- Closes the mouth of a wound stator slot, keeping the wires in and insulated from the tooth tips.
- Datum: motor axis.
- Mouth: 2.2 mm wide, opening inward from 26 mm radius.
- Lined slot behind it: 2.9 mm wide inside the film at 26 mm radius, 3.7 mm at 29 mm.
- The core is 60 mm long; the lining stands out 3 mm at each end.
- Wires press inward against this part. It is pushed in lengthwise together with the coils, and then varnished.
- At least 3 mm of surface path from wire to steel, round the lining's edges as well.
- 190 V, winding at about 100 °C.
- 24 in each motor: 120,000 a year.

A flat strip would close the mouth but leave the wires a short way round its edges to the steel. A U with its legs pointing outward solves that: they lap 3 mm inside the lining, from 26 to 29 mm radius, and make the surface path.

Its back is 2.9 mm wide against the 2.2 mm mouth, so it can't drop through. The outer corners have a 0.7 mm radius, twice the film's thickness.

PET film 0.35 mm thick takes little room from the copper. The strip comes preformed and is cut to 66 mm, flush with the lining at both ends. Like any PET part it is limited to about 130 °C over time, enough for normal running.

CAD program (FreeCAD, mm):

```python
"""Slot wedge."""

import math
import FreeCAD as App
import Part
from FreeCAD import Vector

SHEET_T, SHEETS = 0.5, 120
SLOTS = 24
SLOT_TOP = 26
TOOTH_W = 3.2
FILM_T, LINER_OUT, WEDGE_LAP = 0.35, 3, 3  # the wedge is a U that laps inside the liner
STACK_L = SHEETS * SHEET_T
SLOT_PITCH = 360 / SLOTS


def slope(degrees):
    return math.tan(math.radians(degrees))


def slot_flank(r, inset=0):
    """A point on the flank of a stator slot between parallel teeth, or so far inside it."""
    return r, r * slope(SLOT_PITCH / 2) - (TOOTH_W / 2 + inset) / math.cos(math.radians(SLOT_PITCH / 2))


def slot_roof(inset):
    """The corner under a tooth tip, on the wedge or so far inside it."""
    return *slot_flank(SLOT_TOP + inset, FILM_T + inset), 2 * FILM_T - inset


WEDGE_END = SLOT_TOP + WEDGE_LAP
WEDGE_L = STACK_L + 2 * LINER_OUT


def wedge_block(inset):
    """A solid bar with the wedge's outer faces, or so far inside them."""
    x, y, radius = slot_roof(inset)
    end_x, end_y = slot_flank(WEDGE_END, FILM_T + inset)
    z = -WEDGE_L / 2
    outline = Part.makePolygon([
        Vector(x, -y, z),
        Vector(end_x, -end_y, z),
        Vector(end_x, end_y, z),
        Vector(x, y, z),
        Vector(x, -y, z),
    ])
    bar = Part.Face(outline).extrude(Vector(0, 0, WEDGE_L))
    corners = [e for e in bar.Edges if e.Length > WEDGE_L / 2 and e.CenterOfMass.x < x + 0.01]
    return bar.makeFillet(radius, corners)


wedge = wedge_block(0).cut(wedge_block(FILM_T))

result = wedge
Part.show(result)
```
